One end wall of a dredging scoop, which also carries the auger's chain drive. Datum: the auger's axis, y rearward, z up, in mm.
- Scoop: a trough of 129.8 outside radius, a floor running forward to a lip at (-129, -147), and a bar on top up to z 155, all welded to this wall.
- Bearing housing: 94 spigot on the axis, eight M6 screws on a 113 circle.
- Chain case outside: its flange has a radius of 92 round the axis and round a point 246 away, up and 14.5° rearward. Ten M6 screws lie 84 from its centre line.
- Motor inside: a 32 shaft on the same line, adjustable from 240.2 to 249.2. Its plate slides on four M12 studs at y 62.4 and 98.4, z 161.5 and 309.5, and seals on the wall with a ring of 67 inside diameter.
- Chain pull 8.2 kN; 2 bar of water outside the case.
- 40 a year.

Everything here is fixed to one flat wall, inside or outside, so one plate carries it all: laser-cut from 304, then tapped, with its edges broken.

Inside the chain case the wall is a field 146 mm wide under 0.2 MPa. At 6.35 mm it sees 0.5 × 0.2 × 146² / 6.35² = 53 MPa. The same thickness gives the M6 screws one diameter of thread, so no nuts are needed behind it.

The outline covers the trough by about 10 mm at the rear, for the weld, and grows upward into the case's shape. Its upper rear corner is squared off.

The shaft's opening is a slot 42 mm wide with 9 mm of travel. At both ends of the adjustment its edge stays within 30 mm of the shaft's axis, and the sealing ring begins at 33.5, so the ring always lies on solid plate. The studs fit tight in 12.2 mm holes and are welded from outside, then dressed flush there, because the two upper ones reach under the chain case's flange.

The model, in build123d:

```python
"""Drive cheek, drawn flat about the auger's axis: x points rearward, y up, and z inward from the face that carries the chain case."""

import math
from build123d import *

T6 = 6.35
SIDES = (-1, 1)
CHEEK = [(-133, -149), (18, -135, 100), (70, -135, 40), (140, -67, 40), (140, 93, 40), (46, 158, 20), (-54, 158, 8), (-80, 39, 200)]
FLANGE_PCD = 113
FLANGE_BOLTS = 8
FLANGE_SPIGOT = 94
CASE_SPAN, CHAIN_LEAN = 246, 14.5
CHAIN_SPAN, CHAIN_TAKE_UP = 241.2, (-1, 8)  # the motor's plate slides on four studs, until the chain has worn 2%
PLATE_STUDS = [(up, rear) for up in (-72, 76) for rear in (2, 38)]
SHAFT_SLOT = 42
CASE_FLANGE_R = 92
CASE_SCREW_R = 84


def polar(r, angle):
    return (r * math.cos(math.radians(angle)), r * math.sin(math.radians(angle)))


def circle_of(pcd, count, start=0):
    return [polar(pcd / 2, start + 360 * k / count) for k in range(count)]


def outline(*corners):
    """A polygon; a third number rounds that corner."""
    with BuildSketch() as face:
        Polygon(*[c[:2] for c in corners], align=None)
        for corner in corners:
            if len(corner) == 3:
                fillet(face.vertices().sort_by_distance((*corner[:2], 0))[0], corner[2])
    return face.sketch


def holes(d, spots):
    with Locations(*spots):
        Circle(d / 2, mode=Mode.SUBTRACT)


MOTOR_AT, CASE_END = polar(CHAIN_SPAN, 90 - CHAIN_LEAN), polar(CASE_SPAN, 90 - CHAIN_LEAN)
CASE = Rot(0, 0, 90 - CHAIN_LEAN)  # its x runs from the auger to the motor
CASE_SCREWS = [polar(CASE_SCREW_R, a) for a in (90, 150, 210, 270)] + [(CASE_SPAN + polar(CASE_SCREW_R, a)[0], polar(CASE_SCREW_R, a)[1]) for a in (-90, -30, 30, 90)] + [(CASE_SPAN / 2, s * CASE_SCREW_R) for s in SIDES]


def cheek_holes():
    holes(FLANGE_SPIGOT + 0.3, [(0, 0)])
    holes(6, circle_of(FLANGE_PCD, FLANGE_BOLTS, 90))


def case_outline(r):
    with BuildSketch() as face:
        with Locations((CASE_SPAN / 2, 0)):
            SlotCenterToCenter(CASE_SPAN, 2 * r)
    return face.sketch


with BuildPart() as cheek:
    with BuildSketch():
        add(outline(*CHEEK))
        with Locations(CASE):
            add(case_outline(CASE_FLANGE_R))
        with Locations((CASE_END[0] + CASE_FLANGE_R / 2, CASE_END[1] + CASE_FLANGE_R / 2 - 10)):
            RectangleRounded(CASE_FLANGE_R + 6, CASE_FLANGE_R, 14)
        with Locations(CASE):
            holes(6, CASE_SCREWS)
        cheek_holes()
        with Locations(CASE * Pos(CHAIN_SPAN + sum(CHAIN_TAKE_UP) / 2, 0)):
            SlotCenterToCenter(CHAIN_TAKE_UP[1] - CHAIN_TAKE_UP[0], SHAFT_SLOT, mode=Mode.SUBTRACT)
        holes(12.2, [(MOTOR_AT[0] + rear, MOTOR_AT[1] + up) for up, rear in PLATE_STUDS])  # the studs are welded in tight, and dressed flush outside
    extrude(amount=T6)

result = cheek.part
```
